At the outer end of each scrubbing roller, a toothed belt drives the roller through this piece, which also holds its outer bearing. Measured outward from the core's end face, the T10 belt, 21 mm wide, is centred at 15.5 mm and needs 22 teeth for the right speed; a 6000 bearing (26 x 8 mm) ends at 27.5, where a separate outer flange is fixed with three 2.9 mm screws on a 22.5 mm radius. Inward, the core's mouth is an octagon 59.8 mm across flats with 3 mm corners and a 1.1 mm chamfer, closing by 0.6 degrees a side, in a core that measures 68.8 mm over its outer corners, with foam from 18.5 mm in, and a fixed 12 mm axle, 10 mm in the bearing, passes through. The belt can bring 7 N m and a side load of 300 N; all this runs flooded in pool water, and 8,000 are wanted yearly.

Teeth, a flange, a key for the core and a bearing seat in one piece make this a moulding. Acetal runs well against a polyurethane belt without grease.

An eight-sided spigot 18 mm long carries the 7 N m into the core, with no key or screw. A flange of 78 mm keeps the belt on at the inner side. The outer side stays open, so the teeth draw off the core and the belt slips on before its flange is fitted.

The toothed rim is hollow behind, to avoid a thick section. At its outer end 2.1 mm remain under the grooves. Three bosses inside take the flange's screws, and three holes of 7 mm let the roller flood.

The inside corners at the roots of the spigot, the bearing's hub, the hollow of the toothed rim and the bosses have a radius of 1 mm, as acetal can crack from sharp notches under a load that turns. The chamfer of 1.1 mm in the core's mouth clears it. Where the teeth meet the flange the corner stays sharp, as is usual on such pulleys: a belt that runs against the flange would climb a radius.

A moulded bore has draft and shrinks unevenly, which would tilt the bearing. The seat is moulded small and then bored parallel to 25.92 mm, a grip of 0.08 on the bearing. The axle has 0.5 mm of clearance all round.

CAD program (CadQuery, mm):

```python
"""End pulley."""

from math import cos, pi, radians, sin, tan
import cadquery as cq

RIB_DRAFT = 0.6
BOSS_FILLET = 1  # in the inside corners; the chamfer of 1.1 in the core's mouth clears it
PILOT = {2.9: 2.3, 3.5: 2.8, 4.2: 3.4}  # for thread-forming screws
BOSS = {2.9: 6.5, 3.5: 8, 4.2: 9}
AXLE_D = 12
FLANGE_D = 78
CORE_L = 169.5
CORE_BORE = 58
CORE_R = 5
SPIGOT_L = 18
PULLEY_WEB, PULLEY_FACE, FLANGE_RIM = 3.5, 24, 6
FLANGE_SCREW_R = 22.5
PULLEY_BEARING = (10, 15.1, 26, 8)
FLOOD_D, FLOOD_R, FLOOD_ANGLES = 7, 22.5, (30, 150, 270)  # holes by which a roller fills and vents
PITCH = 10
CORD_DEPTH = 0.93
ROLLER_TEETH = 22


def slope(angle):
    return tan(radians(angle))


def octagon(flats, radius):
    return cq.Sketch().regularPolygon(flats / 2 / cos(pi / 8), 8, 22.5).vertices().fillet(radius)


def turned(points):
    """A profile of radii and heights, revolved about Z."""
    return cq.Workplane("XZ").polyline(points).close().revolve(360, (0, 0, 0), (0, 1, 0))


def post(d, z0, z1, draft=0):
    """A round of diameter d at z0 that narrows toward z1, or widens if the draft is negative."""
    return turned([(0, z0), (d / 2, z0), (d / 2 - abs(z1 - z0) * slope(draft), z1), (0, z1)])


def pilot(screw, z0, z1):
    """A cored hole for a thread-forming screw, open at z0."""
    return post(PILOT[screw] + 0.1, z0, z1, RIB_DRAFT)


def ring_of(radius, angles):
    return [(radius * cos(radians(a)), radius * sin(radians(a))) for a in angles]


THIRDS = (90, 210, 330)
CORE_TAPER = CORE_L * slope(RIB_DRAFT)  # across flats, from the middle to an end


def spigot(wall=2.6):
    """The eight-sided plug that a core is pushed onto."""
    flats = CORE_BORE + CORE_TAPER + 0.04
    cavity = (
        cq.Workplane("XY", origin=(0, 0, -SPIGOT_L))
        .placeSketch(octagon(flats - 2 * wall, 2))
        .extrude(SPIGOT_L, taper=RIB_DRAFT)
    )
    return (
        cq.Workplane("YX")
        .placeSketch(octagon(flats, CORE_R - 1.98))
        .extrude(SPIGOT_L, taper=RIB_DRAFT)
        .faces("<Z")
        .edges()
        .chamfer(0.7)
        .cut(cavity)
    )


SEAT_GRIP = 0.08


def bearing_seat(bearing, shoulder):
    """Radii and heights of a bored seat, from its shoulder to its mouth."""
    r, end = (bearing[2] - SEAT_GRIP) / 2, shoulder + bearing[3]
    return [(r, shoulder), (r, end - 0.4), (r + 0.4, end)]


PULLEY_SEAT = bearing_seat(PULLEY_BEARING, PULLEY_WEB + PULLEY_FACE - PULLEY_BEARING[3])


def pitch_radius(teeth):
    return teeth * PITCH / (2 * pi)


def toothed(teeth, z0, z1):
    """A T10 pulley's rim, with a groove on X."""
    r = pitch_radius(teeth) - CORD_DEPTH
    groove = (
        cq.Workplane("YX", origin=(0, 0, z1))
        .polyline([(-2.25, r - 2.95), (2.25, r - 2.95), (4.1, r + 1), (-4.1, r + 1)])
        .close()
        .extrude(z1 - z0, taper=RIB_DRAFT)
    )
    rim = post(2 * r, z0, z1, RIB_DRAFT)
    for i in range(teeth):
        rim = rim.cut(groove.rotate((0, 0, 0), (0, 0, 1), i * 360 / teeth))
    return rim


def dish(t):
    """A pulley's flange: a web from z = 0 to t, and a rounded rim that stands out below."""
    r, far = FLANGE_D / 2, t - FLANGE_RIM
    return (
        turned([(0, t), (r, t), (r - 0.2, far), (r - 3.2, far), (r - 3.4, 0), (0, 0)])
        .edges()
        .filter(lambda e: e.geomType() == "CIRCLE" and e.radius() > r - 1)
        .fillet(1.5)
    )


(seat, shoulder), top = PULLEY_SEAT[0], PULLEY_SEAT[-1][1]

pulley = (
    toothed(ROLLER_TEETH, PULLEY_WEB, top)
    .cut(post(58, top, PULLEY_WEB, RIB_DRAFT))
    .union(dish(PULLEY_WEB))
    .union(spigot())
    .union(post(2 * seat + 5, top, PULLEY_WEB, -RIB_DRAFT))
)

for x, y in ring_of(FLANGE_SCREW_R, THIRDS):
    pulley = pulley.union(post(BOSS[2.9], top, PULLEY_WEB, -RIB_DRAFT).translate((x, y, 0)))
    pulley = pulley.cut(pilot(2.9, top, PULLEY_WEB + 2).translate((x, y, 0)))

for face, reach in ((0, 34), (PULLEY_WEB, 30)):  # the roots on both sides of the web, within the flange's rim and the teeth
    pulley = (
        pulley.edges()
        .filter(lambda e: abs(e.positionAt(0.5).z - face) < 0.01 and e.positionAt(0.5).Length < reach)
        .fillet(BOSS_FILLET)
    )

pulley = pulley.cut(
    cq.Workplane("XY").pushPoints(ring_of(FLOOD_R, FLOOD_ANGLES)).circle(FLOOD_D / 2).extrude(PULLEY_WEB)
)

bore = turned([
    (0, 0), (AXLE_D / 2 + 0.5, 0), (AXLE_D / 2 + 0.5, 3), (seat - 1.2, 3), (seat - 1, shoulder), *PULLEY_SEAT, (0, top)
])
result = (
    pulley.cut(bore)
    .edges()
    .filter(lambda e: e.geomType() == "CIRCLE" and abs(e.Center().z - 3) < 0.01 and e.radius() > AXLE_D / 2 + 1)
    .fillet(BOSS_FILLET)  # the hub's root, inside
)
```
